Lashes are bent over this replaceable cushion in an eyelash curler: a steel edge 0.8 mm thick presses it along its middle with up to 65 N and should sink about 0.7 mm. It is pushed by hand, without glue, into a steel trough 3.3 mm wide and 2.4 mm deep, whose walls fall to 1.2 mm between 11.5 and 14 mm to each side of the middle, with 0.5 mm bottom radii and a middle line of 20 mm radius, and it must keep to the market's refill size of 32 mm long and 4 mm high. Two 2.5 mm posts stand at the trough's ends, 31 mm apart and 7.8 mm behind the middle of its curve, leaning 15° forward; it touches skin and is wiped with alcohol, and 500,000 a year go out with new tools.

Silicone withstands tears, make-up and alcohol and is soft on lashes. I choose 60 Shore A, as a softer grade would let the edge sink too deep; the 0.7 mm is still to be tested.

The section is 3.5 mm wide, 0.2 mm more than the trough. A low bead along each side, centred 1.2 mm up, adds 0.15 mm per side for grip. That makes 0.5 mm of squeeze at the beads, so the pad goes in stiffly. The beads also carry the mould's parting line and gate, where the trough hides them and the working face stays clean. Only along the last 2 mm of the outer side at each end is the wall as low as the parting line, which shows there, so the gate goes near the middle of the length.

The pad is moulded to the 20 mm curve, so it lies in the trough without being forced round. The bottom corners match the trough's 0.5 mm radius, and the top ones are rounded as much. The ends slant 18°, shorter at the top, to clear the leaning posts.

The part in CadQuery (millimetres):

```python
"""Pad. Underside on z = 0, curved about the z axis."""

from math import cos, degrees, radians, sin, tan
import cadquery as cq

JAW_R = 20
TROUGH_R = 0.5
PAD_L, PAD_H, PAD_W = 32, 4, 3.5  # silicone of 60 Shore A
BEAD, BEAD_R, BEAD_Z = 0.15, 0.6, 1.2  # a bead on each side grips the trough
PAD_EDGE = 0.5
PAD_SLANT = 18  # the ends lean clear of the posts

half = PAD_L / JAW_R / 2
section = (
    cq.Sketch()
    .push([(JAW_R, PAD_H / 2)])
    .rect(PAD_W, PAD_H)
    .reset()
    .vertices("<Y")
    .fillet(TROUGH_R)
    .reset()
    .vertices(">Y")
    .fillet(PAD_EDGE)
    .reset()
    .push([(JAW_R, BEAD_Z)])
    .slot(PAD_W + 2 * BEAD - 2 * BEAD_R, 2 * BEAD_R)
    .reset()
    .clean()
)
pad = (
    cq.Workplane("XZ")
    .placeSketch(section)
    .revolve(2 * degrees(half), (0, 0, 0), (0, 1, 0))
    .rotate((0, 0, 0), (0, 0, 1), -degrees(half))
)
for end in (-1, 1):
    foot = (JAW_R * cos(half), end * JAW_R * sin(half), BEAD_Z)
    slant = cq.Plane(
        origin=foot,
        xDir=(cos(half), end * sin(half), 0),
        normal=(-sin(half), end * cos(half), tan(radians(PAD_SLANT))),
    )
    pad = pad.cut(cq.Workplane(slant).rect(2 * PAD_W, 4 * PAD_H).extrude(PAD_H))

result = pad
```
